In a crop-dosing robot, one block must share the pump's flow between two nozzle hoses and also carry a relief valve and a pressure sensor. All five connections are G1/4. From the middle of the block's base, the pump's hose arrives from the left at a height of 28 mm, the hoses leave to the right and to the rear, and valve and sensor stand upright with 22 mm hexagons that need a spanner. Two M5 threads in the floor are at (-44, -14) and (44, 14) mm. The liquid is water-based and near neutral, at 3 bar in use and 4.8 bar at most. Production is 40 a year.

Only 40 blocks a year rule out a mould, so I saw the block from acetal bar and drill it. Acetal cuts cleanly, holds a pipe thread and does not corrode in this liquid. It would suffer from strong acid, so undiluted concentrate must stay out.

A single 8 mm gallery runs through the whole length, 28 mm above the base. Its two ends are the inlet and one outlet, so no plug is needed. Three short 8 mm bores meet it: one from the rear, two from the top.

The block is 120 x 40 x 50 mm. The top ports are 48 mm apart, which leaves over 22 mm between the corners of the hexagons for a spanner. Around the threads at least 13 mm remains to the outer faces, so 4.8 bar hardly stresses the plastic.

The two 5.5 mm screw holes lie on a diagonal, about 5 mm clear of the ports.

The model, in CadQuery:

```python
"""Manifold."""

import cadquery as cq

CLEAR = {3: 3.4, 4: 4.5, 5: 5.5, 6: 6.6, 8: 9, 10: 11, 12: 13.5, 16: 17.5}  # clearance holes
G14 = (13.157, 1.337)
MANIFOLD_L = 120
MANIFOLD_W = 40
MANIFOLD_H = 50
GALLERY_Z = 28


def drill(d, depth, point, way):
    """A hole that starts at point on a face with outward normal way."""
    return cq.Workplane(cq.Plane(origin=point, normal=way)).circle(d / 2).extrude(-depth)


MANIFOLD_SCREWS = [(-44, -14), (44, 14)]
PORTS = [
    ((-MANIFOLD_L / 2, 0, GALLERY_Z), (-1, 0, 0)),
    ((MANIFOLD_L / 2, 0, GALLERY_Z), (1, 0, 0)),
    ((0, MANIFOLD_W / 2, GALLERY_Z), (0, 1, 0)),
    ((-24, 0, MANIFOLD_H), (0, 0, 1)),
    ((24, 0, MANIFOLD_H), (0, 0, 1)),
]


def make_manifold():
    manifold = cq.Workplane("XY").box(MANIFOLD_L, MANIFOLD_W, MANIFOLD_H, centered=(True, True, False))

    # gallery from end to end, then the cross drillings into it
    manifold = manifold.cut(drill(8, MANIFOLD_L, *PORTS[0]))
    for point, way in PORTS[2:]:
        manifold = manifold.cut(drill(8, 20, point, way))

    # threaded ports
    for point, way in PORTS:
        manifold = manifold.cut(drill(G14[0], 11, point, way))
        manifold = manifold.cut(drill(G14[0] - G14[1], 14, point, way))

    return (
        manifold.faces(">Z")
        .workplane(origin=(0, 0, MANIFOLD_H))
        .pushPoints(MANIFOLD_SCREWS)
        .hole(CLEAR[5], MANIFOLD_H)
    )


result = make_manifold()
```
